Spreads heat between two thermoelectric modules and an exchangeable tube block, −10 to 100 °C. Datum: centre of the top face; x right, y rearward; mm.
- Below: modules 40 × 40 at (±25, 0).
- Clamp screws at (±25, ±31), 630 N each. Each has a bush with a 10 flange and a 5.8 spigot; bush flange, springs and head stack 5 high and must lie below the top, sealed over.
- Above: a flat block, 111 × 74, with M4 screws at (±61, −3) entering 6.
- Collar screws M3 at (±61.5, ±32), entering 4.5.
- A foam seal with a 132 × 76 opening lands on the top all round.
- Drain fitting M5 at (−63.5, 23), from below. Water stands on top and may leave only there.
- From the front edge: probe 3 × 25 and an M3 screw for a cut-out.
- 1,500 a year.

Heat must cross two dry or greased faces, so flatness matters most. The plate is milled from 6061 aluminium with both faces skimmed, then anodised against the standing water.

At 140 × 92 mm it gives the seal a land 4 mm wide at the sides and 8 mm at front and rear. The 10 mm thickness comes from the holes:

- The clamp screws sit in counterbores 11 mm wide and 6.2 mm deep. That hides the 5 mm stack with room for sealant, and leaves 3.8 mm of metal under the bush.
- The M4 and M3 threads are blind, 7.2 and 6 mm deep, so water can't pass them. Only the drain goes through open.
- The probe's bore runs at mid-thickness, 25 mm in from the front edge, so it reads under the block. At x −34 it passes the nearest counterbore with 2 mm to spare.

The model, in build123d:

```python
"""Thermal plate. The origin is the centre of its underside; the brief's datum, on the top face, is at z = 10."""

from build123d import *

def pairs(*places):
    """Each place and its mirror image."""
    return [(side * x, *rest) for x, *rest in places for side in (-1, 1)]


FLANGE_Y = -3
BLOCK_HOLES = pairs((61, FLANGE_Y))
PLINTH_HOLES = pairs((61.5, -32), (61.5, 32))
PLATE = (140, 92, 10)
PELTIER_X = 25
BLOCK_TAP = 7.2
PLINTH_TAP = 6
DRAIN = (-63.5, 23)
CLAMP_HOLES = pairs((PELTIER_X, -31), (PELTIER_X, 31))
CLAMP_BORE = 11
CLAMP_SINK = 6.2
SENSOR_X = -34
SENSOR_DEPTH = 25
CUTOUT_X = 52


def prism(size, radius, z, height, taper=0, at=((0, 0),), mode=Mode.ADD):
    """A rounded rectangle, or a circle of that diameter, extruded from z at each place; with taper it narrows on its way."""
    with BuildPart() as one:
        with BuildSketch():
            RectangleRounded(*size[:2], radius) if radius else Circle(size / 2)
        extrude(amount=abs(height))
        if taper:
            draft(one.faces().filter_by(Axis.Z, reverse=True), Plane.XY, taper)
    add([Pos(x, y, z) * Rot(X=180 * (height < 0)) * one.part for x, y in at], mode=mode)


def holes(d, z, depth, at=((0, 0),)):
    prism(d, 0, z, depth, at=at, mode=Mode.SUBTRACT)


with BuildPart() as plate:
    prism(PLATE, 4, 0, PLATE[2])
    holes(4, PLATE[2], -BLOCK_TAP, BLOCK_HOLES)
    holes(3, PLATE[2], -PLINTH_TAP, PLINTH_HOLES)
    holes(5, 0, PLATE[2], [DRAIN])
    with Locations(*[(x, y, PLATE[2]) for x, y in CLAMP_HOLES]):
        CounterBoreHole(3, CLAMP_BORE / 2, CLAMP_SINK)
    for x, d, depth in ((SENSOR_X, 3.1, SENSOR_DEPTH), (CUTOUT_X, 3, 9)):
        with Locations(Plane.XZ.offset(PLATE[1] / 2) * Pos(x, PLATE[2] / 2)):
            Hole(d / 2, depth)

result = plate.part
```
